A vacuum pump's inlet valve must open at the slightest flow and shut when the pump stops. This is its moving piece. Measure from the seat, along the valve's axis, which leans 45°; the valve opens downward.

- Seat: flat, round a 22 mm throat. The room below is 36 mm across and ends in a floor at 13 mm.
- Guide: a 3 mm hole in the floor's centre, 10 mm long and open at its far end. The pump's vanes sweep past 13 mm beyond the floor.
- Rubber washer: bore 6 mm, outside 26 mm, 1.5 mm thick, 1.4 g. It closes on the seat and must be replaceable without tools.
- Spring: 4.4 mm inside, standing on the floor, 10.5 mm long when shut, pushing 0.085 N.
- Lift: 2.5 mm, ending on a firm stop.
- The weight's pull along the axis, washer included, may take at most a third of the spring's force.
- Shut, it bears 1 bar over the throat. Moist air, oil mist.
- One per pump, 1,500 pumps a year.

Weight settles this piece: the spring has only 0.085 N. Turned in 6061-T6 it comes to 0.82 cm³, or 2.2 g. With the washer that is 3.6 g, which pulls 0.025 N along the slope. In steel the pull would be 0.054 N, far over a third.

The disc is 26 mm across and 1 mm thick. One bar over the throat bends it to about 15 MPa. Above it a 6 mm neck, 1.5 mm long, holds the washer under a 7.5 mm button, and the rubber stretches over that by hand.

Below, a 4 mm shank stands inside the spring and ends 10.5 mm from the seat. Its shoulder meets the floor after 2.5 mm, so the spring never goes solid. From there a 2.9 mm stem runs 12 mm further: 9.5 mm is guided when shut, and when open its end stays 1 mm clear of the vanes.

The part in build123d (millimetres):

```python
"""Valve disc."""

from collections import namedtuple
from math import cos, radians, sin
from build123d import *

Holes = namedtuple("Holes", "plane places d depth pitch lead", defaults=[0, 0])


def polar(r, angle, centre=(0, 0)):
    return centre[0] + r * cos(radians(angle)), centre[1] + r * sin(radians(angle))


LENGTH = 60
OFFSET = 5.5
CENTRE = (0, -OFFSET)
PAD_H = 60
PAD_SLANT = 45
PAD = Plane((*polar(PAD_H, 90 + PAD_SLANT, CENTRE), LENGTH / 2), x_dir=(0, 0, 1), z_dir=(*polar(1, 90 + PAD_SLANT), 0))
VALVE_ROOM = Holes(PAD, [(0, 0)], 36, -7)
VALVE_GUIDE = Holes(PAD.offset(VALVE_ROOM.depth), [(0, 0)], 3, -14)
VALVE_SEAT = Holes(Plane.XY, [(0, 0)], VALVE_ROOM.d, 6)
VALVE_D, VALVE_SEAL_T, VALVE_HEAD_T, VALVE_NECK_D, VALVE_LIFT = 26, 1.5, 1, 6, 2.5
VALVE_BACK, VALVE_COLLAR = -VALVE_SEAL_T - VALVE_HEAD_T, VALVE_ROOM.depth - VALVE_SEAT.depth + VALVE_LIFT
VALVE_STEPS = [(VALVE_GUIDE.d - 0.1, VALVE_COLLAR - 12, VALVE_COLLAR), (4, VALVE_COLLAR, VALVE_BACK), (VALVE_D, VALVE_BACK, -VALVE_SEAL_T), (VALVE_NECK_D, -VALVE_SEAL_T, 0), (7.5, 0, 1.5)]


def rounds(*steps, mode=Mode.ADD):
    """Cylinders on the Z axis: (diameter, from, to)."""
    for d, z0, z1 in steps:
        with Locations((0, 0, (z0 + z1) / 2)):
            Cylinder(d / 2, z1 - z0, mode=mode)


with BuildPart() as part:
    rounds(*VALVE_STEPS)

result = part.part
```
